We need 600 a year of a cross guide for a tracked machine; two sit in each frame. From either end a 100 mm beam slides out 200 mm and carries a track.

Datum: the guide's middle.
- Frame walls hold it at 292 to 300 mm each side.
- Each end takes two plastic bushes, 109.85 mm outside and 95 mm long. The outer has a collar 8 mm thick on the guide's end. M12 bolts keep them at 322 and 400 mm, 45° below horizontal; their threads are in bosses, 25 mm across and 16 mm high, that the frame's welder sets on the guide over the holes.
- The closed track frame comes in to 450 mm.
- Inside, two cylinders push 22.6 kN each on horizontal M16 pins at 30 mm. Their hose ports lie at 16 and 48 mm, 35° above horizontal, on the bolts' side; a 17 mm socket must reach them.

A beam loads the guide with up to 18.2 kN at 755 mm. On the front guide, lift cylinders also pull 26.5 kN each, 360 mm out and 135 mm above the axis. Mud and rain.

The bushes want a smooth, true bore of 110 mm, so I saw honed cylinder tube in S355 and only drill it. No boring is needed.

The length is 880 mm. Each end stops at 440, which leaves 8 mm for the bush's collar and 2 mm to the closed track frame.

A 5 mm wall is enough. At the frame wall the beam's load gives at most 18.2 kN × 455 mm = 8.3 kNm, or 166 MPa. With the lift cylinders' pull and twist it comes to about 180 MPa. The cylinder pin bears on two walls with 22,600 / (2 × 16 × 5) = 141 MPa.

The pin holes are 16.5 mm and the keeper holes 12.5 mm. The port holes are 27 mm so that the socket passes. That leaves only 5 mm between neighbouring port holes, but they lie at the middle, where a load on one end bends the guide half as much as at the frame wall.

CAD program (build123d, mm):

```python
"""Guide tube."""

import math
from build123d import *

def polar(radius, angle, centre=(0, 0)):
    return centre[0] + radius * math.cos(math.radians(angle)), centre[1] + radius * math.sin(math.radians(angle))


def grid(us, vs):
    return [(u, v) for u in us for v in vs]


def both(value):
    return -value, value


GUIDE_X = (330, 1220)
GUIDE_D = 120
GUIDE_WALL = 5
GUIDE_END = 440
KEEPER_Y = (322, 400)
KEEPER_HOLE = 12.5
ANCHOR_Y, PORT_Y, PORT_RISE = 30, (16, 48), 35  # widening cylinders: pin and ports from the centre, ports' elevation
PORT_HOLE = 27  # passes the socket for a 17 hexagon
CUT = Mode.SUBTRACT


def holes(places, d, plane=Plane.XY, reach=50):
    with Locations(plane), Locations(*places):
        Cylinder(d / 2, 2 * reach, mode=CUT)


def rod(a, b, d, mode=Mode.ADD):
    way = Vector(b) - Vector(a)
    add(Solid.make_cylinder(d / 2, way.length, Plane(a, z_dir=way)), mode=mode)


def port_way():
    x, z = polar(1, PORT_RISE)
    return Vector(x, 0, z)


def keeper_way(x):
    """Down, and toward the middle of the machine."""
    u, z = polar(1, -45)
    return Vector(u if x == GUIDE_X[0] else -u, 0, z)


with BuildPart() as part:
    rod((0, -GUIDE_END, 0), (0, GUIDE_END, 0), GUIDE_D)
    rod((0, -GUIDE_END, 0), (0, GUIDE_END, 0), GUIDE_D - 2 * GUIDE_WALL, CUT)
    holes(grid(both(ANCHOR_Y), [0]), 16.5, Plane.YZ, 70)
    for y in both(PORT_Y[0]) + both(PORT_Y[1]):
        rod((0, y, 0), Vector(0, y, 0) + port_way() * 70, PORT_HOLE, CUT)
    for y in both(KEEPER_Y[0]) + both(KEEPER_Y[1]):
        rod((0, y, 0), Vector(0, y, 0) + keeper_way(GUIDE_X[0]) * 70, KEEPER_HOLE, CUT)

result = part.part
```
